Folding arm of a 190 g quadcopter. Origin on the fold axis, x along the arm, z up, in mm.

- Below, it turns on a 5.7 post: shoulder z 6.25, bearing up to z 8.3.
- Above, a cap at z 13 has a 5.1 bore up to z 17.
- It swings 120°. Walls stop it about 9.4 from the axis on the +y side when open, and 0.4 on the -y side when folded.
- A spring nose, tip 3.95 from the axis, clicks in at both ends. It stands at 150° from the arm when open and at 270° when folded.
- The motor's axis is at (83, 4.5) and its underside at z 9.6. It has three M1.6 holes on a 10 circle and 3.6 windows at radius 5.4.
- A leg with an 18.5 disc closes the motor end at z 0.
- Three 1 mm leads run hidden to the fold axis and leave upward. A separate lid closes their way.
- Load: 5 N up or down at the motor.
- 200,000 a year.

Hiding the leads and carrying 5 N at 83 mm both call for a hollow beam. I mould it in ABS, open below for the wires. It is 10 mm wide and 11 mm deep with 1.1 mm walls; the lid makes it a box.

At the hinge the root is only 6.55 mm high, to fit between shoulder and cap, so its side walls grow to 2.4 mm. The leads turn up through a 5 mm journal with a 2.8 mm bore; three 1 mm leads side by side in a triangle need 2.2 mm.

The load makes 415 N mm. Over the 7.7 mm between the bearings that is 54 N, and 10 MPa at the journal's root.

Two V notches in the round eye lie 6° beyond the stops, so the spring presses the arm against them. The motor sits in a 21.2 mm pod, where two pegs enter its windows and fix its angle before the screws go in.

CAD program (CadQuery, mm):

```python
"""Arm B."""

import math
import cadquery as cq

WALL = 1.2
THIN = 1.0
DRAFT = 1.0
LEAST_DRAFT = 0.6
COVE, FINE_COVE = WALL / 2, THIN / 2  # radius of the inside corners, half a wall; the seats of square-edged parts stay sharp
PILOT = 1.3
FINE_PILOT = 1.1
FINE_BOSS = 3.4
PLAY = 0.1
FOLD = 120
REACH, CRANK = 83, 4.5  # from the fold axis to the rotor: along the beam, and across it
BEAM_W, BEAM_LOW, BEAM_TOP = 10, 2.5, 13.5
ROOT_LOW, ROOT_TOP, RAMP = 6.3, 12.85, (23, 29.5)
ARM_WALL, ROOT_WALL, ROOT_END = 1.1, 2.4, 14  # the side walls are thick up to ROOT_END and thin out to the ramp's end
EYE_R, EYE_ARC = 4.95, (63, 227)  # the round end of the root, and the angles between which it lies
NOTCH = [(3.3, 0, 1.1), (4.8, 1.2, 0.3), (4.9, 2.6), (7, 2.6)]  # half of a detent notch: radius, offset, corner radius
NOTCH_LEAD = 6  # the notches lie 6 degrees beyond the stops, so the leaf holds the arm against them
EYE_BORE, JOURNAL, JOURNAL_TOP, WIRE_BORE = 5.8, 5, 17, 2.8
LEAD_SLOT = (3.2, -30)  # from the channel into the eye: width, direction
POD_D, POD_TOP, MOTOR_SEAT = 21.2, 12.3, 9.6
POD_ROOM = 18.8
LEG_TOP = [(8.2, -4.6, 0.6), (12.6, -4.6, 1), (13.4, 0, 18), (12.6, 4.6, 1), (8.2, 4.6, 0.6)]  # about the rotor axis
LEG_SCREW, COVER_SCREW, COVER_ENDS = 4.4, 50, (7.5, 71)
LEG_SEAT, COVER_SEAT = 2.7, 5  # heights at which they are screwed on
COVER_LAP = 2.2  # height of the cover's edges, which are cemented to the channel's walls
LEG_PLUG = (7.8, 11.8, 3.1, 5)  # the leg's tenon in the pod: x from and to, half width, height
CAP_LOW = 13
MOTOR_BOLTS, MOTOR_BOLT_R = (60, 180, 300), 5  # 3 x M1.6 on a 10 mm circle
MOTOR_WINDOW, MOTOR_WINDOW_R = 3.6, 5.4  # three windows in the base, between the bolts; two take the pod's pegs
LEAD_EXIT = (6.8, 2.1)  # the base's notch for the leads: inner radius, half width
FAR = 120


def slope(degrees):
    return math.tan(math.radians(degrees))


def polar(r, degrees):
    return r * math.cos(math.radians(degrees)), r * math.sin(math.radians(degrees))


def rect(x0, x1, y0, y1, r=0):
    return [(x0, y0, r), (x1, y0, r), (x1, y1, r), (x0, y1, r)]


def ring(points, z=0, inset=0):
    """The lines and arcs of an outline of (x, y, corner radius), drawn in by inset, at height z."""
    spots = [cq.Vector(p[0], p[1], z) for p in points]
    hand = math.copysign(1, sum(a.cross(b).z for a, b in zip(spots, spots[1:] + spots[:1])))
    corners = []
    for k, p in enumerate(spots):
        a, b = (p - spots[k - 1]).normalized(), (spots[(k + 1) % len(spots)] - p).normalized()
        turn, bisector = math.atan2(a.cross(b).z, a.dot(b)), cq.Vector(0, 0, 1).cross(a + b).normalized()
        p = p + bisector * (hand * inset / math.cos(turn / 2))
        r = points[k][2] if len(points[k]) > 2 else 0
        r = r and max(r - inset * hand * math.copysign(1, turn), 0.15)
        run = r * abs(math.tan(turn / 2))
        middle = p + bisector * math.copysign(r / math.cos(turn / 2) - r, turn) if r else None
        corners.append((p - a * run, middle, p + b * run))
    edges = []
    for (start, middle, end), after in zip(corners, corners[1:] + corners[:1]):
        if middle is not None:
            edges.append(cq.Edge.makeThreePointArc(start, middle, end))
        edges.append(cq.Edge.makeLine(end, after[0]))
    return edges


def flank(a, b):
    """The flat, conical or ruled face between two matching edges."""
    a0, b0 = a.positionAt(0), b.positionAt(0)
    if a.geomType() == "LINE":
        return cq.Face.makeFromWires(cq.Wire.makePolygon([a0, a.positionAt(1), b.positionAt(1), b0], close=True))
    c, d = a.arcCenter(), b.arcCenter()
    if math.hypot(d.x - c.x, d.y - c.y) > 1e-7:
        return cq.Face.makeRuledSurface(a, b)
    axis = (a0 - c).cross(a.tangentAt(0))
    section = cq.Wire.makePolygon([a0, b0, cq.Vector(c.x, c.y, b0.z), c], close=True)
    sector = cq.Solid.revolve(section, [], math.degrees(a.Length() / a.radius()), c, c + axis)
    return cq.Workplane(obj=sector).faces("%CONE or %CYLINDER").val()


def stack(points, *levels):
    """A solid through an outline at several (height, inset)."""
    rings = [ring(points, z, inset) for z, inset in levels]
    flanks = [flank(a, b) for low, high in zip(rings, rings[1:]) for a, b in zip(low, high)]
    ends = [cq.Face.makeFromWires(cq.Wire.assembleEdges(r)) for r in (rings[0], rings[-1])]
    return cq.Workplane(obj=cq.Solid.makeSolid(cq.Shell.makeShell([ends[0], *flanks, ends[1]])))


def block(points, z0, z1, draft=0, inset=0):
    """An outline raised from z0 to z1, and narrowing on its way by the draft."""
    return stack(points, (z0, inset), (z1, inset + abs(z1 - z0) * slope(draft)))


def post(x, y, d, z0, z1, draft=0):
    """A round post or hole of diameter d at z0, narrowing toward z1 by the draft."""
    base, up, h = cq.Vector(x, y, z0), cq.Vector(0, 0, 1), z1 - z0
    if draft:
        return cq.Workplane(obj=cq.Solid.makeCone(d / 2, d / 2 - h * slope(draft), h, base, up))
    return cq.Workplane(obj=cq.Solid.makeCylinder(d / 2, h, base, up))


def turned(profile, x=0, y=0):
    """A profile of (radius, height, corner radius) turned about an upright axis."""
    wire = cq.Wire.assembleEdges(ring(profile))
    solid = cq.Solid.revolve(wire, [], 360, cq.Vector(0, 0, 0), cq.Vector(0, 1, 0))
    return cq.Workplane(obj=solid).rotate((0, 0, 0), (1, 0, 0), 90).translate((x, y, 0))


def peg(x, y, z0, z1, d):
    """An upright dowel with a lead-in."""
    r = d / 2
    return turned([(0, z0), (r, z0), (r, z1 - 0.3), (r - 0.25, z1), (0, z1)], x, y)


def channel(start, end):
    """Plan of the wire channel about the beam's centre line, from its near side at the root round to its far side."""
    side = [(start, BEAM_W / 2 - ROOT_WALL), (ROOT_END, BEAM_W / 2 - ROOT_WALL), (RAMP[1], BEAM_W / 2 - ARM_WALL), (end, BEAM_W / 2 - ARM_WALL)]
    return side + [(x, -y) for x, y in side[::-1]]


def on_pod(points):
    return [(p[0] + REACH, p[1] - CRANK, *p[2:]) for p in points]


def make_arm_a():
    """Front left and rear right arm."""
    near, far = BEAM_W / 2 - CRANK, -BEAM_W / 2 - CRANK
    quarter = (EYE_ARC[1] - EYE_ARC[0]) / 4
    eye = [(*polar(EYE_R / math.cos(math.radians(quarter)), EYE_ARC[0] + k * quarter), EYE_R - 0.1) for k in (1, 3)]
    half = [(p[0], -p[1], *p[2:]) for p in NOTCH[:0:-1]] + NOTCH
    flare = ROOT_TOP - 0.7  # lead-in for the leaf's nose
    notch = stack(half, (BEAM_LOW, 0), (flare, (BEAM_LOW - flare) * slope(DRAFT)), (BEAM_TOP, -1.3))
    way = [(x, y - CRANK, 10 if x <= RAMP[1] else 0) for x, y in channel(COVER_ENDS[0], COVER_ENDS[1] + 0.2)]
    pod, r = (REACH, -CRANK), POD_D / 2

    def on_rim(p):
        return p.x < 11 or p.x < REACH - 1 and abs(p.y + CRANK) > BEAM_W / 2 - 0.5

    arm = block([(2.9, far, 1.5), (REACH, far), (REACH, near), (10, near, 6), *eye], BEAM_LOW, BEAM_TOP + 1, DRAFT)

    # The top steps down to the root along a slanting line
    step = [(-30, ROOT_TOP), (-2.5, ROOT_TOP, 12), (2.5, BEAM_TOP, 12), (FAR, BEAM_TOP), (FAR, 30), (-30, 30)]
    arm = arm.cut(
        block(step, -60, 60)
        .rotate((0, 0, 0), (1, 0, 0), 90)
        .rotate((0, 0, 0), (0, 0, 1), -35)
        .translate((19.5, -CRANK, 0))
    )
    arm = (
        arm.edges()
        .filter(lambda e: e.BoundingBox().zmin > ROOT_TOP - 0.1 and on_rim(e.positionAt(0.5)))
        .fillet(1)
    )
    underside = [(-20, ROOT_LOW), (RAMP[0], ROOT_LOW), (RAMP[1], BEAM_LOW), (FAR, BEAM_LOW)]  # (x, z) along the arm's lower edge
    arm = arm.cut(cq.Workplane("XZ").polyline([*underside, (FAR, -5), (-20, -5)]).close().extrude(30, both=True))
    arm = arm.cut(
        post(*pod, POD_D - 1.2, POD_TOP, 20, -30)
        .add(notch.rotate((0, 0, 0), (0, 0, 1), 90 - NOTCH_LEAD))
        .add(notch.rotate((0, 0, 0), (0, 0, 1), 90 + FOLD + NOTCH_LEAD))
    )

    # Pod with the leg's seat
    arm = arm.union(turned([(0, 0), (r - 0.1, 0), (r, BEAM_LOW), (r - 0.2, POD_TOP - 1.1, 1), (r - 0.75, POD_TOP), (0, POD_TOP)], *pod))
    leg_side = [(REACH, -1), (REACH + 16, -1), (REACH + 16, 3.6), (REACH + 9.6, 9.9), (REACH, 9.9)]
    arm = arm.union(
        stack(on_pod(LEG_TOP), (0, 0), (BEAM_LOW, -0.06), (10, 0.25))
        .intersect(cq.Workplane("XZ").polyline(leg_side).close().extrude(30, both=True))
    )
    arm = arm.cut(post(*pod, POD_ROOM - 0.2, MOTOR_SEAT, 20, -DRAFT).edges("<Z").fillet(FINE_COVE))
    for x, y in (polar(MOTOR_WINDOW_R, a) for a in (120, 240)):  # locate and clock the motor
        arm = arm.union(peg(REACH + x, y - CRANK, MOTOR_SEAT, MOTOR_SEAT + 1.2, MOTOR_WINDOW - PLAY))

    # Hollow journal, wire channel and the room under the motor
    ceiling, floor, bore = ROOT_TOP - ARM_WALL, MOTOR_SEAT - ARM_WALL, WIRE_BORE / 2
    top = JOURNAL / 2 - (JOURNAL_TOP - CAP_LOW) * slope(LEAST_DRAFT)
    arm = arm.union(turned([
        (0, ROOT_TOP - 1), (JOURNAL / 2 + 0.3, ROOT_TOP - 1), (JOURNAL / 2 + 0.3, ROOT_TOP - 0.05), (JOURNAL / 2, CAP_LOW + 0.1),
        (top, JOURNAL_TOP - 0.3), (top - 0.25, JOURNAL_TOP), (0, JOURNAL_TOP),
    ]))
    w, heading = LEAD_SLOT[0] / 2, LEAD_SLOT[1]

    def slot(along, side):
        return tuple(a + b for a, b in zip(polar(along, heading), polar(side * w, heading + 90)))

    meet = (slot(0, 1)[1] - way[0][1]) / math.sin(math.radians(-heading))  # where the slot runs into the channel's near wall
    wires = [
        *way[1:-1], (4.2, far + ROOT_WALL, 1.2), (2.4, -5.4, 0.8),
        (*slot(4.9, -1), 0.5), slot(1, -1), slot(1, 1), (*slot(meet, 1), 3),
    ]
    beam_room = rect(RAMP[1] + 0.6, COVER_ENDS[1] + 0.2, far + ARM_WALL, near - ARM_WALL)
    leg_plug = rect(0, LEG_PLUG[1], -LEG_PLUG[2], LEG_PLUG[2], 0.4)
    arm = arm.cut(
        post(0, 0, EYE_BORE, ROOT_LOW, ceiling, LEAST_DRAFT)
        .add(turned([(0, ROOT_LOW), (EYE_BORE / 2 + 0.25, ROOT_LOW), (EYE_BORE / 2 - 0.25, ROOT_LOW + 0.5), (0, ROOT_LOW + 0.5)]))
        .add(turned([
            (0, ceiling), (bore + 0.4, ceiling), (bore, ceiling + 0.4),
            (bore + 0.04, JOURNAL_TOP - 0.3), (bore + 0.25, JOURNAL_TOP), (0, JOURNAL_TOP),
        ]))
        .add(block(wires, BEAM_LOW, ceiling, DRAFT).edges(">Z").fillet(COVE))
        .add(block(beam_room, BEAM_LOW, BEAM_TOP - ARM_WALL, DRAFT).edges(">Z").fillet(COVE))
        .add(post(*pod, POD_ROOM, 0, floor, DRAFT).edges(">Z").fillet(COVE))
        .add(block(on_pod(rect(-14, 0, -2.2, 2.2)), 0, floor, DRAFT))
        .add(block(on_pod(leg_plug), 0, LEG_PLUG[3] + 0.5, DRAFT, -2 * PLAY))
    )
    arm = arm.union(
        post(REACH + LEG_SCREW, -CRANK, FINE_BOSS + 0.2, LEG_SEAT, floor + 0.1, -DRAFT)
        .add(post(COVER_SCREW, -CRANK, FINE_BOSS - 0.2, COVER_SEAT, BEAM_TOP - 0.9, -DRAFT))
    )
    for x, z, wall in ((12, ROOT_LOW, ROOT_WALL), (67, BEAM_LOW, ARM_WALL)):  # rests for the cover
        for y in (near - wall - 0.25, far + wall + 0.25):
            arm = arm.union(block(rect(x - THIN / 2, x + THIN / 2, y - 0.6, y + 0.6), z + COVER_LAP, ceiling + 0.3, -LEAST_DRAFT))
    arm = arm.cut(
        post(REACH + LEG_SCREW, -CRANK, PILOT, LEG_SEAT, LEG_SEAT + 5.6)
        .add(post(COVER_SCREW, -CRANK, FINE_PILOT, COVER_SEAT, COVER_SEAT + 5))
    )
    holes = [(0, 0, 4.2), *((*polar(MOTOR_BOLT_R, a), 1.8) for a in MOTOR_BOLTS)]
    openings = block(on_pod(rect(-8.9, -LEAD_EXIT[0] - 0.2, -2, 2, 0.5)), floor, MOTOR_SEAT + FINE_COVE)
    for x, y, d in holes:
        openings.add(post(REACH + x, y - CRANK, d, floor, MOTOR_SEAT))
    return arm.cut(openings)


def make_arm_b():
    """Front right and rear left arm."""
    return make_arm_a().mirror("XZ")


result = make_arm_b()
```
